Under the earthed lid of a sputter chamber, a brass shield is screwed on and off by hand round the live cathode; the part that carries it also sets the cathode's distance from the lid. The shield has an M62 × 1 thread 6 mm long, butts on the lid and has its lip's inner face 25 mm below it; below this part hang an insulator 8 mm thick and 58 across, an 8 mm cathode, 0.1 mm of foil and a ring's 1 mm lip, and the gap left before the shield must be 1.5 to 3 mm, so that no discharge strikes. Three M3 threads in the lid lie on a 44 mm circle, their screws' heads must stand proud to key the insulator, a 14 mm feedthrough passes the middle, about 700 N clamps the stack, and at 0.02 mbar no air may stay trapped; 200 a year.

The thickness follows from the gap. Insulator, cathode, foil and ring lip add up to 17.1 mm, so a 6 mm collar leaves 25 - 17.1 - 6 = 1.9 mm before the shield. It also gives the shield's thread its full 6 mm.

I turn the collar from 304L. The shield is brass, and a steel thread runs dry in brass without galling, which two stainless threads might not. Both ends of the M62 × 1 thread have 0.7 mm chamfers, so the shield starts easily by hand.

The three 3.4 mm screw holes have no counterbore. The heads stay below the face, where the insulator's pockets can take hold of them.

With the insulator clamped against it, the 26 mm bore and those pockets would become closed rooms that leak air for a long time. Three grooves, 2 mm wide and 0.5 deep, run across the lower face from the bore past each screw to the rim and vent them.

The part in CadQuery (millimetres):

```python
"""Shield collar."""

import cadquery as cq

COLLAR_THREAD = 62
COLLAR_T = 6
COLLAR_BORE = 26
COLLAR_CIRCLE = 44
COLLAR_VENT_W, COLLAR_VENT_H = 2, 0.5
CLEAR = {2.5: 2.9, 3: 3.4, 4: 4.5, 5: 5.5}
THREAD_LEAD = 0.7

collar = (
    cq.Workplane("XY")
    .circle(COLLAR_THREAD / 2)
    .extrude(-COLLAR_T)
    .edges("%CIRCLE")
    .chamfer(THREAD_LEAD)
    .faces(">Z")
    .workplane(origin=(0, 0, 0))
    .hole(COLLAR_BORE)
    .polarArray(COLLAR_CIRCLE / 2, 0, 360, 3)
    .hole(CLEAR[3])
)

# grooves vent the rooms above the insulator
vents = (
    cq.Workplane("XY", origin=(0, 0, -COLLAR_T))
    .polarArray(COLLAR_CIRCLE / 2, 0, 360, 3)
    .rect(COLLAR_BORE, COLLAR_VENT_W)
    .extrude(COLLAR_VENT_H)
)

result = collar.cut(vents)
```
